Two free-running wheels carry the load end of a driverless reach truck. Design the hub body between the bought tyre and its bearings. Measure z along the axle from the leg plate's outer face.

- Tyre: press-on polyurethane, 210 × 80, steel band with 170 bore; it stands from z 3 to 83.
- Bearings: two of 45 × 85 × 19, the first starting at z 13, the second at z 54. A ring 22 long keeps their outer rings apart; another fills z 73 to 80.
- A 2 mm cover disc, 140 across, closes the outside at z 80 and presses the rings together, by three M5 screws on a 120 circle.
- The axle has a 55 mm collar up to z 13.
- Wheel load up to 18.5 kN, mostly standing or creeping; 6 km/h otherwise.
- Dry concrete floors. 600 a year.

Tyre and bearings must run true to each other, so the tyre seat and the bearing bore are turned in one chucking. That asks for a bore open from the outer side: it runs straight from z 79.5 to a shoulder at z 13, and everything is loaded from there. The shoulder, bored 76, stops the first bearing's outer ring and clears the 55 mm collar.

The body is solid C45 between the 85 bore and the 170 seat. A web would save weight but add turning, and 18.5 kN would still have to cross it. The bearings lie evenly about z 43, the tyre's middle, so they share the load.

The tyre seat is 0.3 mm over 170, to grip the band, and the bearing bore 0.01 under 85. The outer face stops at z 79.5, 3.5 mm inside the tyre, which shelters the cover disc. Its three M5 threads are 12 deep.

The tyre's band, about 5 mm thick, presses on the seat with some 19 N/mm² and closes the bearing bore by 0.02. So the bore is turned to 84.99, which the tyre closes to 84.97. Turned to 84.97 at once, it would hold the bearings 0.05 tight, and they would lose their running clearance. The bearings must be ordered with C3 clearance.

The rings end at z 80, but each bearing may be 0.12 narrower than 19, so an outer face at z 80 would leave them up to 0.24 of play under the cover disc. That is why the face lies at z 79.5. The shoulder's depth from it, 66.5, is held to ±0.05, and the designer of the two rings is asked to hold their lengths to ±0.05 each. The last ring then always stands at least 0.5 - 0.24 - 0.15 = 0.11 proud of the face, and the screws bend the disc down on it.

CAD program (CadQuery, mm):

```python
"""Load wheel centre."""

import cadquery as cq

LOAD_WHEEL_W = 80
TYRE_SEAT = 170
TIGHT = 0.03
TYRE_TIGHT = 0.3
PITCH = {3: 0.5, 4: 0.7, 5: 0.8, 6: 1, 8: 1.25, 10: 1.5, 12: 1.75, 16: 2, 20: 2.5}
TAP_DRILL = {3: 2.5, 4: 3.3, 5: 4.2, 6: 5, 8: 6.8, 10: 8.5, 12: 10.2, 16: 14}


def turned(*profile):
    """Revolves a profile of (radius, z) about z."""
    return cq.Workplane("XZ").polyline(profile).close().revolve(360, (0, 0, 0), (0, 1, 0))


def tapped(m, depth):
    """A blind thread running along -z from the origin, drilled three pitches deeper."""
    core, floor = TAP_DRILL[m] / 2, depth + 3 * PITCH[m]
    return turned((0, 0), (m / 2, 0), (m / 2, -depth), (core, -depth), (core, -floor), (0, -floor - 0.6 * core))


WHEEL_BEARING = (45, 85, 19)  # 6209
WHEEL_SEATS = (13, 54)  # where the two bearings begin, from the axle plate
HUB_CAP_PCD = 120
TYRE_SQUEEZE = 0.02  # the pressed-on tyre closes the bearing bore by so much
RING_PROUD = 0.5  # the last ring stands so far out of the outer face, for the cover disc to press on

r, seat, z0, z1 = (TYRE_SEAT + TYRE_TIGHT) / 2, (WHEEL_BEARING[1] - TIGHT + TYRE_SQUEEZE) / 2, 3, 3 + LOAD_WHEEL_W - RING_PROUD
centre = turned(
    (39, z0), (r - 1, z0), (r, z0 + 1), (r, z1 - 4), (r - 1, z1 - 3),
    (seat + 1, z1 - 3), (seat, z1 - 4), (seat, WHEEL_SEATS[0]), (38, WHEEL_SEATS[0]), (38, z0 + 1),
)
thread = tapped(5, 12).val()
threads = (
    cq.Workplane("XY", origin=(0, 0, z1 - 3))
    .polarArray(HUB_CAP_PCD / 2, 0, 360, 3)
    .eachpoint(lambda loc: thread.moved(loc), True)
)

result = centre.cut(threads)
```
